A fine needle is changed often, and hangs under a 10 g load cell that a twisting tool would damage. This part holds the needle's ferrule under the cell.

Datum: the cell's lower face; distances run down from it.
- The cell has an M3 thread, 5 mm deep, going up. An overload stop protects it up to 1 N. An M3 lock nut 1.5 mm high fits under the face.
- The ferrule is magnetic steel, 1.5 mm in diameter and 5 mm long. Its top must stop at 4 mm.
- A cross pin, 0.45 mm thick and 4.3 mm long, passes through the ferrule at 8.5 mm and must stay free.
- A magnet, 1.5 mm in diameter and 1 mm long, is available; it holds with 0.4 N.
- The ferrule goes in from below without tools, and the user must see that it is home.
- Needed: 5 a year.

With no tool allowed near the cell, the magnet does the holding and this part only guides. It is a plain 3 mm stem turned from 6061. Aluminium doesn't draw the magnet's field away from the ferrule, as steel would. Pulling the ferrule off loads the cell with 0.4 N, four times the 0.1 N it measures, but its overload stop bears 1 N.

The upper end is threaded M3 and enters the cell by 4.3 mm; the thread continues 2.5 mm below the face, so the 1.5 mm nut can lock it. From below, a 1.55 mm hole is drilled 5 mm deep. The magnet is glued at its end, with its lower face at 4 mm, and that face is the ferrule's stop. The 0.05 mm of clearance lets the ferrule slide in.

The stem ends at 8 mm, just above the cross pin. Two 0.8 mm cross holes, at 4 and 6.7 mm, show the ferrule. The upper one lies across the joint, where any gap between magnet and ferrule shows as a line of light. At 4.8 mm it would begin 0.4 mm below the joint, and a ferrule up to 0.4 mm low would still fill it and look home.

The lower hole also takes a 0.7 mm pin, which holds the stem while the nut is tightened. The nut also drags on the cell's lower face, so the cell must be held by its lower end meanwhile, or it is twisted.

The part in build123d (millimetres):

```python
"""Needle chuck. An M3 stem with a lock nut. A magnet draws the ferrule home with 0.4 N along the axis, so no tool touches the load cell when the needle is changed.

z = 0 is the cell's lower face and z points up, so distances down from the face are negative here."""

from math import radians, tan
from build123d import *

UP = (0, 0, 1)
DOWN = (0, 0, -1)
BACK = (0, 1, 0)
RIGHT = (1, 0, 0)
CUT = Mode.SUBTRACT
DRILL_POINT = 140
CHUCK_L = 8
SIGHT_HOLE_D = 0.8
SIGHT_HOLES = (-6.7, -4)
FERRULE_SEAT = (1.55, 5)
STUD = (4.3, 1.3)


def frame(origin, z=UP, x=None):
    """A place with its z axis along z, and its x axis as near to x as can be."""
    z = Vector(z).normalized()
    x = Vector(x or (RIGHT if abs(z.X) < 0.9 else BACK))
    return Plane(Vector(origin), x_dir=x - z * x.dot(z), z_dir=z).location


def way(at, v=UP):
    return tuple((at * Pos(*v)).position - at.position)


def mid(size, centre=0):
    return centre - size / 2, centre + size / 2


def sketch_plane(along, level):
    """Outlines are drawn in (x, y) along z, in (x, z) along y, and in (y, z) along x."""
    plane, axis = {"z": (Plane.XY, UP), "y": (Plane.XZ, BACK), "x": (Plane.YZ, RIGHT)}[along]
    return Plane(Vector(axis) * level, x_dir=plane.x_dir, z_dir=plane.z_dir), axis


def rod(d, span, centre=(0, 0), along="z", mode=Mode.ADD, at=Location(), sides=0):
    """A cylinder, or with sides a polygon d across its flats."""
    plane, axis = sketch_plane(along, min(span))
    with BuildSketch(plane) as sketch:
        with Locations(centre):
            RegularPolygon(d / 2, sides, major_radius=False) if sides else Circle(d / 2)
    extrude(sketch.sketch.moved(at), amount=abs(span[1] - span[0]), dir=Vector(way(at, axis)), mode=mode)


def half_section(outline):
    with BuildSketch(Plane.XZ) as sketch:
        Polygon(*[(d / 2, z) for d, z in outline], align=None)
    return sketch.sketch


def turned(outline, mode=Mode.ADD, at=Location()):
    """Revolves an outline of (diameter, z) about z."""
    revolve(half_section(outline).moved(at), Axis(at.position, way(at)), mode=mode)


def cut_holes(places, outline):
    """Cuts a revolved hole at each place; z runs out of the hole."""
    tool = Solid.revolve(half_section(outline).face(), 360, Axis.Z)
    add([tool.moved(p) for p in places], mode=CUT)


def drill_end(d, z):
    return [(d, z), (0, z - d / 2 / tan(radians(DRILL_POINT / 2)))]


with BuildPart() as part:
    turned([(0, -CHUCK_L), (3, -CHUCK_L), (3, STUD[0] - 0.3), (2.4, STUD[0]), (0, STUD[0])])
    cut_holes([frame((0, 0, -CHUCK_L), DOWN)], [(0, 0), (FERRULE_SEAT[0], 0), *drill_end(FERRULE_SEAT[0], -FERRULE_SEAT[1])])
    for z in SIGHT_HOLES:  # they show the ferrule, and the upper one any gap between it and the magnet
        rod(SIGHT_HOLE_D, mid(3), (0, z), "y", CUT)

result = part.part
```
